This cover closes the gear side of a robot claw's servo and hangs it under the claw's floor. Datum: output axis, seam plane z = 0, x toward the motor.

- Case below: 40.5 × 20 mm, centred at x 10.25, with an octagonal lip 18 wide and 0.8 high. Four 2 mm tapping screws rise 9.7 mm at x −7.6 and 28.1, y ±7.6.
- Output bearing, 10 × 2.5 mm, underside z 10.9: 150 N.
- Brass bush, 5.56 × 2.9 mm, pressed into a 5.5 mm seat at x 11.2, underside z 10.7: 180 N.
- 2 mm pin at x 20.2, up to z 11.2; its gear ends at z 7.3.
- Largest gear: 17.5 mm across, on the output axis.
- Claw floor: underside z 3, window 41.1 × 20.6 with a central slot 49.1 × 1.8, M3 screws at 48.5 × 10.
- A crank turns above z 14.8.
- Claw torque 1.5 N m. Dry, indoors. 2,000 a year.

Three shaft seats, a gear room and two ears in one piece make this a moulding. Glass-filled PA6 is stiff enough to keep the gear centres under load.

The room is 18.1 mm wide at the seam, to pass the largest gear, which leaves walls of about 1 mm. Its cut corners keep stock for the screws. Their pilots are blind, 10.4 mm deep for 9.7 mm of screw, so the top stays closed over them.

Bearing and bush reach above the general top at z 13, so a joined boss rises round them to z 14.5, 0.3 mm under the crank. A small boss holds the 2 mm pin and ends 0.1 mm above its gear.

The torque puts 1.5 / 0.0485 = 31 N on each ear. The ears are 3 mm thick, with a 1.2 mm gusset that passes through the window's slot. The top steps down 1.5 mm over the motor end. The outer walls and the room have 0.6° of draft.

CAD program (build123d, mm):

```python
"""Eared cover. The seam plane lies at z = 27 here, so heights are 27 mm more than in the brief; x and y are the same."""

import math
from build123d import *

DRAFT, LEAD_IN = 0.6, 0.3
M2_PILOT = 1.6
CASE_L, CASE_W, CASE_H = 40.5, 20, 40
CASE_CORNER, CASE_CHAMFER = 1.5, 1
CASE_MID = (CASE_L - CASE_W) / 2
SCREW_INSET = 2.4
CASE_SCREWS = [(CASE_MID + i * (CASE_L / 2 - SCREW_INSET), j * (CASE_W / 2 - SCREW_INSET)) for i in (-1, 1) for j in (-1, 1)]
UPPER_SEAM = 27
CEILING = 38.8
GEAR_ROOM = 9.05
EAR_SPAN, EAR_W, EAR_T, EAR_CORNER = 54.5, 18.5, 3, 2.5  # standard-size servo
EAR_HOLES = [(CASE_MID + i * 48.5 / 2, j * 10 / 2) for i in (-1, 1) for j in (-1, 1)]  # standard-size servo: 48.5 x 10
EAR_HOLE, EAR_SLOT, GUSSET_T, GUSSET_L, GUSSET_H = 3.6, 2.2, 1.2, 4, 2.5
STEP_X, STEP_DROP = 22.5, 1.5
BLIND_PILOT, PILOT_WAIST = 10.4, (UPPER_SEAM + CASE_H) / 2
STAGES = [(0.3, 9, 51, 0.5), (0.3, 12, 48, 0.4), (0.4, 10, 35, 0.4), (0.4, 13, 43, 0.6)]
CENTRES = [m * (a + b) / 2 for m, a, b, _ in STAGES]
MIDDLE_X = CENTRES[3]
MOTOR_X = MIDDLE_X + CENTRES[0]
PIN_D = 2
TOWER_PIN_Z = 28.4
TOWER_PIN_L = 9.8
BUSH_D = 5.5
BUSH_BOSS = 8.5
COVER_BUSH_L = 2.9
COVER_BUSH_Z = 37.7
TOWER_BOSS, TOWER_BOSS_Z = 4.2, 34.4
BEARING_D = 10
BEARING_W = 2.5
UPPER_BEARING_Z = 37.9
END_PLAY = 0.25
BEARING_BOSS, BEARING_LEDGE, BOSS_TOP = 12.6, 8, 41.5


def level(z, way=1):
    """A sketch plane at that height, facing up or down."""
    return Plane((0, 0, z), (1, 0, 0), (0, 0, way))


def room(half, z):
    """The servo's inside: a long octagon, whose cut corners leave stock for the case screws."""
    k = half * math.tan(math.pi / 8)
    end = [(half, -k), (half, k), (k, half)]
    points = [(2 * CASE_MID + x, y) for x, y in [(k, -half), *end]] + [(-x, -y) for x, y in [(k, -half), *end]]
    return level(z) * Face(Wire.make_polygon(points))


def discs(d, z, *centres, way=1):
    """Circles of one size at that height, for bosses and holes."""
    return [Face(Wire.make_circle(d / 2, Plane((x, y, z), (1, 0, 0), (0, 0, way)))) for x, y in centres or [(0, 0)]]


def lead_in(d, z, *centres, way=1, depth=LEAD_IN):
    """Chamfers the mouths of bores that run that way from that height."""
    extrude(discs(d + 2 * depth, z, *centres, way=way), depth, taper=45, mode=Mode.SUBTRACT)


eared = True

with BuildPart() as cover:
    with BuildSketch(level(UPPER_SEAM)):
        with Locations((CASE_MID, 0)):
            RectangleRounded(CASE_L, CASE_W, CASE_CORNER)
    extrude(amount=CASE_H - UPPER_SEAM, taper=DRAFT)
    chamfer(cover.faces().sort_by(Axis.Z)[-1].edges(), CASE_CHAMFER)
    extrude(room(GEAR_ROOM, UPPER_SEAM), CEILING - UPPER_SEAM, taper=DRAFT, mode=Mode.SUBTRACT)
    if eared:
        ear_top = UPPER_SEAM + EAR_T
        with BuildSketch(level(UPPER_SEAM)):
            with Locations((CASE_MID, 0)):
                RectangleRounded(EAR_SPAN, EAR_W, EAR_CORNER)
                Rectangle(CASE_L - 1, CASE_W, mode=Mode.SUBTRACT)
            with Locations(*EAR_HOLES):
                Circle(EAR_HOLE / 2, mode=Mode.SUBTRACT)
            with Locations(*((CASE_MID + math.copysign(EAR_SPAN / 2, x), y) for x, y in EAR_HOLES)):
                Rectangle(2 * EAR_T, EAR_SLOT, mode=Mode.SUBTRACT)
        extrude(amount=EAR_T)
        with BuildSketch(Plane.XZ):
            for way in (-1, 1):
                wall = CASE_MID + way * (CASE_L / 2 - 0.5)
                Polygon(*[(wall, ear_top), (wall + way * GUSSET_L, ear_top), (wall, ear_top + GUSSET_H)][::way], align=None)
        extrude(amount=GUSSET_T / 2, both=True)
        # the top steps down over the motor end
        extrude(Face(room(GEAR_ROOM + 0.3, CEILING - STEP_DROP).outer_wire()).split(Plane.YZ.offset(STEP_X - 1), Keep.TOP), STEP_DROP)
        with BuildSketch(Plane.XZ):
            Polygon((STEP_X, CASE_H), (STEP_X + STEP_DROP, CASE_H - STEP_DROP), (CASE_L, CASE_H - STEP_DROP), (CASE_L, CASE_H), align=None)
        extrude(amount=CASE_W, both=True, mode=Mode.SUBTRACT)
    # seats of the output bearing, the brass bush and the 2 mm pin
    with BuildSketch(level(UPPER_BEARING_Z)):
        Circle(BEARING_BOSS / 2)
        SlotCenterPoint((MIDDLE_X / 2, 0), (MIDDLE_X, 0), BUSH_BOSS)
    extrude(amount=BOSS_TOP - UPPER_BEARING_Z)
    extrude(discs(BEARING_D, UPPER_BEARING_Z), BEARING_W + END_PLAY, mode=Mode.SUBTRACT)
    extrude(discs(BEARING_LEDGE, UPPER_BEARING_Z), CASE_W, mode=Mode.SUBTRACT)
    extrude(discs(BUSH_D, COVER_BUSH_Z, (MIDDLE_X, 0)), COVER_BUSH_L, mode=Mode.SUBTRACT)
    extrude(discs(TOWER_BOSS, CEILING, (MOTOR_X, 0), way=-1), CEILING - TOWER_BOSS_Z, taper=DRAFT)
    extrude(discs(PIN_D, TOWER_PIN_Z, (MOTOR_X, 0)), TOWER_PIN_L + END_PLAY, mode=Mode.SUBTRACT)
    lead_in(BEARING_D, UPPER_BEARING_Z)
    lead_in(BUSH_D, UPPER_BEARING_Z, (MIDDLE_X, 0))
    lead_in(PIN_D, TOWER_BOSS_Z, (MOTOR_X, 0))
    for z, way, depth in [(UPPER_SEAM, 1, BLIND_PILOT)] if eared else [(UPPER_SEAM, 1, PILOT_WAIST - UPPER_SEAM), (CASE_H, -1, CASE_H - PILOT_WAIST)]:
        extrude(discs(M2_PILOT + 0.05, z, *CASE_SCREWS, way=way), depth, taper=DRAFT, mode=Mode.SUBTRACT)

result = cover.part
```
